This lid closes a press column and leaves its mouth open. Datum: column axis, top edge of the skin; y rear. 300 a year.

- Skin: 1.5 mm wall; front half round of radius 75, flat sides, back at y = 97, rear corners of radius 30. The lid locates it and holds it down.
- Posts, 10 mm, M5 in their ends, tops at −5: (±35, −55) and (0, 84). Bare aluminium; they earth the lid.
- The deck is at 25. A separate front plate fills the top from height 10 up, as far back as y = 33.7; its rear edge rises at 45° to y = 47.7, then upright for the last 1 mm.
- A 102 mm cup drops through the middle and hangs by a 112 mm flange, 2 mm thick, flush with the deck.
- Inside: a sensor post up to height 17, and a 3 mm lead turning down at (57, 85).
- Black, wiped with wet cloths.

Pockets, a sloping joint and an exact outline at 300 a year point to milling from aluminium plate, underside first. Black anodising stands up to wiping, but it insulates, and the lid is earthed through the posts. Anodised all over, it has no sure earth, so the underside of each boss is masked before anodising, 12 mm across round the hole, and bare metal rests on the 10 mm post. These spots lie inside the skin, where no wet cloth reaches. The posts stand on a painted base plate; its designer is asked to keep it bare under each post, 12 mm across as well.

The lid is 25 mm high at the rear and 10 mm in front, where the plate lies on it. Its sloping face starts at y = 34, which leaves 0.3 mm behind the plate. A 5 mm spigot, 0.25 mm clear of the skin, centres the two and rests on the posts.

At the rear the underside is hollowed to a 6 mm roof at height 19, which clears the sensor post by 2 mm. In front only the wall and two bosses remain, under the plate. Walls are 5 mm. At the rear corner the lead has 1.5 mm left; an 8 mm wall would touch it. An 18 mm boss stays at each post. Inside corners of 10.5 mm suit a 20 mm cutter.

The mouth is 104 mm, with a 114 mm seat 2 mm deep for the flange. Only the rear arc of that seat lies in this part, on a ledge 4 mm thick. The rear screw is countersunk in the deck; the two front holes are plain, since their screws also hold the plate.

The model, in CadQuery:

```python
"""Tower lid."""

import cadquery as cq

CLEAR = {3: 3.4, 4: 4.5, 5: 5.5, 6: 6.6, 8: 9, 12: 13.5}

DECK = 408
TOWER_R, TOWER_BACK, TOWER_CORNER, SHROUD_T = 75, 97, 30, 1.5
LID_Z = 383
LID_SEAM = 393
LID_SPIGOT = 5
LID_STEP_Y = 34
LID_LAND = 1
LID_ROOF, LID_WALL, LID_BOSS_D, LID_BLEND, SPIGOT_INSET = 6, 5, 18, 10.5, SHROUD_T + 0.25
POSTS = [(-35, -55), (35, -55), (0, 84)]
RING_D = 102
RING_FLANGE_D, RING_FLANGE_T, RING_PLAY = 112, 2, 1  # its flange lies flush in the lid
LID_MOUTH = RING_D + 2 * RING_PLAY


def tower_outline(grow=0, z=0):
    r, back = TOWER_R + grow, TOWER_BACK + grow
    x, y = TOWER_R - TOWER_CORNER, TOWER_BACK - TOWER_CORNER
    return (
        cq.Workplane("XY", origin=(0, 0, z))
        .moveTo(r, 0)
        .lineTo(r, y)
        .tangentArcPoint((x, back), relative=False)
        .lineTo(-x, back)
        .tangentArcPoint((-r, y), relative=False)
        .lineTo(-r, 0)
        .threePointArc((0, -r), (r, 0))
        .close()
    )


def lid_bay():
    """Room for the insulating ring, the closure sensor and the leads; a boss stays at each post."""
    height = LID_SPIGOT + DECK - LID_ROOF - LID_Z
    bosses = cq.Workplane("XY", origin=(0, 0, -LID_SPIGOT)).pushPoints(POSTS).circle(LID_BOSS_D / 2).extrude(height)
    return (
        tower_outline(-LID_WALL, -LID_SPIGOT)
        .extrude(height)
        .cut(bosses)
        .faces("<Z")
        .wires()
        .toPending()
        .offset2D(-LID_BLEND)
        .offset2D(LID_BLEND)
        .extrude(height, combine=False)
    )


def ring_seat(top):
    """The mouth that the insulating ring drops through, and the seat of its flange."""
    plane = cq.Workplane("XY", origin=(0, 0, top))
    mouth = plane.circle(LID_MOUTH / 2).extrude(-LID_ROOF)
    flange = cq.Workplane("XY", origin=(0, 0, top)).circle(RING_FLANGE_D / 2 + RING_PLAY).extrude(-RING_FLANGE_T)
    return mouth.union(flange)


def lid_joint(gap=0):
    """The part of the lid that the top plate takes: its rear edge rises at 45 degrees."""
    low, high = LID_SEAM - LID_Z, DECK - LID_Z
    y0, y1 = LID_STEP_Y - gap, LID_STEP_Y - gap + high - low - LID_LAND
    return (
        cq.Workplane("YZ")
        .polyline([(-2 * TOWER_R, low), (y0, low), (y1, high - LID_LAND), (y1, high + 1), (-2 * TOWER_R, high + 1)])
        .close()
        .extrude(TOWER_R + 1, both=True)
    )


spigot = tower_outline(-SPIGOT_INSET, -LID_SPIGOT).extrude(LID_SPIGOT).faces("<Z").edges().chamfer(0.5)

lid = (
    tower_outline()
    .extrude(DECK - LID_Z)
    .faces(">Z")
    .edges()
    .chamfer(0.5)
    .union(spigot)
    .cut(lid_joint())
    .cut(lid_bay())
    .cut(ring_seat(DECK - LID_Z))
)

# underneath, 12 mm round each hole is masked before anodising: the bare metal earths the lid on its posts
result = (
    lid.copyWorkplane(cq.Workplane("XY", origin=(0, 0, DECK - LID_Z)))
    .pushPoints(POSTS[2:])
    .cskHole(CLEAR[5], 11.2, 90)
    .copyWorkplane(cq.Workplane("XY", origin=(0, 0, LID_SEAM - LID_Z)))
    .pushPoints(POSTS[:2])
    .hole(CLEAR[5])
)
```
